In a probe card's contact head, this part holds two ceramic guide plates (5 ppm/K) 3.5 mm apart and parallel, from 20 to 85 °C. From its centre, 1,200 probes pass in two fields of 9.5 x 14.5 mm at (±10.3,0), and their beams bow up to 0.5 mm sideways; the lower plate's M1.6 screws come at (0,±13.4), (±9.2,±14.7), (±16.5,±23.1), (±21.4,±9.8) and (±23.1,±16.5), the upper plate's at (±4.6,±17) and (±15,±13), a cover's at (±6.6,±26.5), and 1 mm dowels align both plates at (±21.4,0). Open 1 mm holes run through it and the lower plate: four at (±18.2,±18.2) to sight marks on the board behind the head, two at (0,±21.1) for long pins that lead the upper plate on to the probes, and eight for jigs at (±13.2,±26.5), (±26.5,12.8) and (±26.5,−13.6). It drops into a 62.6 mm square steel pocket, over a 2 mm dowel at (26.5,8.3) and a 1.5 mm one at (−26.5,−8.3), and eight M1.6 screws on a ±26.5 mm square (corners and mid-sides) hold it down, with heads below the lower plate; 100 a year.

Ceramic plates screwed to steel 430 would be strained as the head warms: over 46 mm and 65 K the steel outgrows them by about 0.016 mm. Kovar grows almost as they do, and it takes the threads and press fits that the ceramic cannot.

It is milled to 60 mm square, stress relieved and ground parallel at 3.5 mm. Each field gets a 12.5 x 17.5 mm chamber with 2.2 mm corners for the cutter, 1.5 mm wider than the outer probes' centres on every side. The 8.1 mm wall between the chambers supports the lower plate in the middle.

All threads are M1.6 and go right through. The plates' dowels press into 0.99 mm holes.

The 2 mm dowel fits a 2.03 mm hole. The 1.5 mm dowel stands in a slot 1.53 mm wide with 0.6 mm of extra length along the line to the centre, so the steel pocket can grow. The unequal sizes stop the head going in reversed. Eight counterbores, 0.7 mm deep, sink the holding screws' heads.

The part in build123d (millimetres):

```python
"""Spacer, lying as it is fitted: the lower guide plate, on the wafer side in use, goes on its top face."""

from math import atan2, degrees
from build123d import *

def mirrored(*points):
    """The points and their images in both centre lines."""
    return sorted({(i * x, j * y) for x, y in points for i in (1, -1) for j in (1, -1)})


SITES = mirrored((10.3, 0))
HEAD = 60
HEAD_R = 1.5
SPACER_T = 3.5
CHAMBER = (12.5, 17.5, 2.2)
SMALL, SMALL_CLEAR = 1.6, 1.8  # M1.6
PLATE_SCREWS = mirrored((0, 13.4), (9.2, 14.7), (16.5, 23.1), (21.4, 9.8), (23.1, 16.5))
UPPER_SCREWS = mirrored((4.6, 17), (15, 13))
RIM = 26.5
HEAD_SCREWS = mirrored((RIM, RIM), (RIM, 0), (0, RIM))
HEAD_SEAT_D = 3
HEAD_SEAT_H = 0.7
COVER_HOLES = mirrored((6.6, RIM))  # tapped for the tip cover
SIGHT_HOLES = mirrored((18.2, 18.2))  # to sight marks on the board behind the head
LOADING_HOLES = mirrored((0, 21.1))  # for two long pins that lead the upper plate on to the probes' upper ends
JIG_D, JIG_HOLES = 1, SIGHT_HOLES + LOADING_HOLES + mirrored((13.2, RIM)) + [(x, y) for x in (-RIM, RIM) for y in (12.8, -13.6)]
PLATE_PIN_D = 1
PLATE_PINS = mirrored((21.4, 0))
HEAD_PIN_D = 2
KEY_PIN_D = 1.5
SLOT_PLAY = 0.6
HEAD_PIN, KEY_PIN = HEAD_PINS = [(RIM, 8.3), (-RIM, -8.3)]
FINE_PRESS = 0.01
SLIP = 0.03


def at(points, z):
    return [Pos(x, y, z) for x, y in points]


def drilled(blank, holes):
    """The blank with through holes, given as (diameter, places)."""
    with BuildPart() as piece:
        add(blank)
        for d, places in holes:
            with Locations(places):
                Hole(d / 2)
    return piece.part


def pin_slot(d, place):
    """A slot for a locating pin, pointing to the middle."""
    return Pos(place) * SlotOverall(d + SLIP + SLOT_PLAY, d + SLIP, degrees(atan2(place[1], place[0])))


slot = pin_slot(KEY_PIN_D, KEY_PIN)
with BuildPart() as spacer:
    with BuildSketch():
        RectangleRounded(HEAD, HEAD, HEAD_R)
        with Locations(SITES):
            RectangleRounded(*CHAMBER, mode=Mode.SUBTRACT)
        add(slot, mode=Mode.SUBTRACT)
    extrude(amount=SPACER_T)
    with Locations(at(HEAD_SCREWS, SPACER_T)):
        CounterBoreHole(SMALL_CLEAR / 2, HEAD_SEAT_D / 2, HEAD_SEAT_H)

result = drilled(spacer.part, [(SMALL, PLATE_SCREWS + UPPER_SCREWS + COVER_HOLES), (JIG_D, JIG_HOLES),
                             (PLATE_PIN_D - FINE_PRESS, PLATE_PINS), (HEAD_PIN_D + SLIP, [HEAD_PIN])])
```
